Please design the outer skin of a removable ballast block for a tool trolley. Filled with about 23.4 kg of poured concrete, it should come to roughly 25 kg. There are three per trolley, 360 a year.

All three are the same. Each drops over two upright pegs, 26.9 mm in diameter and 106 mm apart. Take the midpoint between the pegs as datum. One block lies on two flat beams, 150 mm wide, which run parallel to the line of the pegs and whose centres are 150 mm either side of the datum; its long side runs across them. The second sits astride a beam 50 mm wide that runs along the line of the pegs, and its underside must hang 55 mm below that beam's top. The third stacks on the second without sliding, and both must fit on pegs that rise 224 mm above the beam.

There is room for 600 mm of length and 270 mm of width. Expect knocks, oil and grit.

This is a large hollow body with one small opening, wanted 360 times a year. Rotational moulding in HDPE suits that: the tool carries no pressure, and the plastic takes knocks and oil. The wall is 4 mm.

The body is 560 x 220 x 148 mm. It parts at its widest line, 42 mm up. The sides lean 9 degrees above that and 2 degrees below, so both mould halves draw off them.

A tunnel 136 mm wide and 55 mm high crosses the underside and takes the beam. A groove 128 x 22 mm runs lengthwise. The raised cross on top fits into the tunnel and groove of the next block, which therefore rests on the shoulder at 122 mm. Two stacked blocks reach 122 + 148 - 55 = 215 mm above the beam, within the 224 mm pegs.

The peg holes are 32 mm at the top, for easy dropping on. Were they straight, over their length of about 90 mm the cooling plastic would shrink tight onto the mould's pins. So they have 1 degree of draft and widen to about 35 mm at the tunnel's roof, with the 4 mm wall following. The pins stand on the mould half that forms the tunnel, and the block draws off over their narrow ends. A 48 mm port in one end, cut after moulding, lets the concrete in. There is a shallow recess in each long side.

The model, in CadQuery:

```python
"""Weight shell."""

import math
import cadquery as cq

SIDES = (-1, 1)
PEG_PITCH = 106
WEIGHT_L, WEIGHT_W, WEIGHT_R, WEIGHT_TAPER = 560, 220, 55, 9
WEIGHT_PARTING, WEIGHT_SHOULDER, WEIGHT_RIDGE, WEIGHT_H = 42, 122, 142, 148
WEIGHT_WALL = 4
TUNNEL_W, TUNNEL_H, GROOVE_W, GROOVE_H = 136, 55, 128, 22
CROSS_X, CROSS_Y, RECESS_L, RECESS_Y = (58, 190), (55, 83), 146, 97
RECESS_BLEND, GROOVE_BLEND, TUNNEL_BLEND = 6, 4, 5
WEIGHT_HOLE, HOOD_R, PORT_D, PORT_Z = 32, 30, 48, 70
HOLE_DRAFT = 1  # degrees, so that the peg holes draw off the mould's pins


def plan(length, width, radius, inset):
    """A rounded rectangle, drawn in by inset all round."""
    return cq.Sketch().rect(length - 2 * inset, width - 2 * inset).vertices().fillet(radius - inset)


def drafted(z, height, taper, length, width, radius, inset):
    """A rounded block from z to z + height, narrowing by taper degrees on the way."""
    end = inset + abs(height) * math.tan(math.radians(taper))
    return (
        cq.Workplane(origin=(0, 0, z))
        .placeSketch(
            plan(length, width, radius, inset),
            plan(length, width, radius, end).moved(cq.Location((0, 0, height))),
        )
        .loft(ruled=True)
    )


def arch(plane, width, height, inset=0):
    """A channel under the weight."""
    half = width / 2 + inset
    top = height + inset
    profile = (
        cq.Sketch()
        .polygon([(-half - 2, -10), (half + 2, -10), (half - 2, top), (2 - half, top), (-half - 2, -10)])
        .vertices(">Y")
        .fillet(8 + inset)
    )
    return cq.Workplane(plane).workplane(offset=-WEIGHT_L).placeSketch(profile).extrude(2 * WEIGHT_L)


def blend_cut(body, hollow, radius):
    """Cut the hollow and round the edges where its surface meets the body's."""
    old = cq.Compound.makeCompound(body.edges().vals() + hollow.edges().vals())

    def is_new(edge):
        return cq.Vertex.makeVertex(*edge.positionAt(0.5).toTuple()).distance(old) > 1e-3

    return body.cut(hollow).edges().filter(is_new).fillet(radius)


def weight_body(inset=0):
    """The moulding's outside, or with the wall as inset its inside. The cross on one weight nests under the next."""
    shoulder, ridge = WEIGHT_SHOULDER - inset, WEIGHT_RIDGE - inset
    (x0, x1), (y0, y1) = (v - inset for v in CROSS_X), (v - inset for v in CROSS_Y)

    cross = (
        cq.Sketch()
        .polygon([
            (-x1, -y0), (-x0, -y0), (-x0, -y1), (x0, -y1), (x0, -y0), (x1, -y0),
            (x1, y0), (x0, y0), (x0, y1), (-x0, y1), (-x0, y0), (-x1, y0), (-x1, -y0),
        ])
        .vertices("not (<X or >X or <Y or >Y)").fillet(8 + inset)
        .reset().vertices("<X or >X").fillet(30 - inset)
        .reset().vertices("<Y or >Y").fillet(16 - inset)
        .reset()
    )
    slab = cq.Workplane(origin=(0, 0, shoulder - 10)).box(
        2 * CROSS_X[1] + 40, 2 * CROSS_Y[1] + 5, 10, centered=(True, True, False)
    )
    foot = cq.selectors.BoxSelector((-x1 - 1, -y1 - 1, shoulder - 0.1), (x1 + 1, y1 + 1, shoulder + 0.1))
    boss = (
        cq.Workplane(origin=(0, 0, ridge))
        .placeSketch(plan(2 * CROSS_X[0] - 18, PEG_PITCH + 14, 12, inset * 0.47))
        .extrude(WEIGHT_H - WEIGHT_RIDGE, taper=40)
    )
    crown = (
        cq.Workplane(origin=(0, 0, shoulder))
        .placeSketch(cross)
        .extrude(WEIGHT_RIDGE - WEIGHT_SHOULDER, taper=5)
        .union(slab)
        .edges(foot).fillet(2 + inset)
        .faces(">Z").edges().fillet(6 - inset)
        .union(boss)
    )

    recess = (
        drafted(WEIGHT_PARTING + 2 - inset, WEIGHT_H, -5, RECESS_L, 60, 10, -inset)
        .faces("<Z").edges().fillet(3 + inset)
    )
    near, far = (recess.translate((0, side * (RECESS_Y + 30), 0)) for side in SIDES)
    recesses = near.union(far)

    hood = HOOD_R - inset * 0.4
    wide, sill = hood + 13, WEIGHT_PARTING - 1
    port_hood = (
        cq.Workplane("YZ", origin=(WEIGHT_L / 2 - 0.5 - inset, 0, 0))
        .moveTo(-hood, sill)
        .lineTo(hood, sill)
        .lineTo(hood, PORT_Z)
        .threePointArc((0, PORT_Z + hood), (-hood, PORT_Z))
        .close()
        .workplane(offset=-13)
        .moveTo(-wide, sill - 13)
        .lineTo(wide, sill - 13)
        .lineTo(wide, PORT_Z)
        .threePointArc((0, PORT_Z + wide), (-wide, PORT_Z))
        .close()
        .loft(ruled=True)
    )

    body = (
        cq.Workplane(origin=(0, 0, WEIGHT_PARTING))
        .placeSketch(plan(WEIGHT_L, WEIGHT_W, WEIGHT_R, inset))
        .extrude(shoulder - WEIGHT_PARTING, taper=WEIGHT_TAPER)
        .union(drafted(WEIGHT_PARTING, inset - WEIGHT_PARTING, 2, WEIGHT_L, WEIGHT_W, WEIGHT_R, inset))
        .faces(">Z").edges().fillet(13 - inset)
        .faces("<Z").edges().fillet(6 - inset)
        .union(crown)
        .union(port_hood)
    )

    for hollow, blend in (
        (recesses, RECESS_BLEND),
        (arch("YZ", GROOVE_W, GROOVE_H, inset), GROOVE_BLEND),
        (arch("XZ", TUNNEL_W, TUNNEL_H, inset), TUNNEL_BLEND),
    ):
        body = body.cut(hollow) if inset else blend_cut(body, hollow, blend)

    hole, flare = WEIGHT_HOLE / 2 + inset, WEIGHT_H * math.tan(math.radians(HOLE_DRAFT))
    holes = (
        cq.Workplane()
        .pushPoints([(0, side * PEG_PITCH / 2) for side in SIDES])
        .circle(hole + flare)
        .extrude(2 * WEIGHT_H, taper=HOLE_DRAFT)  # to size at the top, wider toward the tunnel
    )
    return body.cut(holes)


port_plug = (
    cq.Workplane("YZ", origin=(WEIGHT_L / 2 - 10, 0, 0))
    .center(0, PORT_Z)
    .circle(PORT_D / 2)
    .extrude(10)
)

result = weight_body().cut(weight_body(WEIGHT_WALL)).cut(port_plug)
```
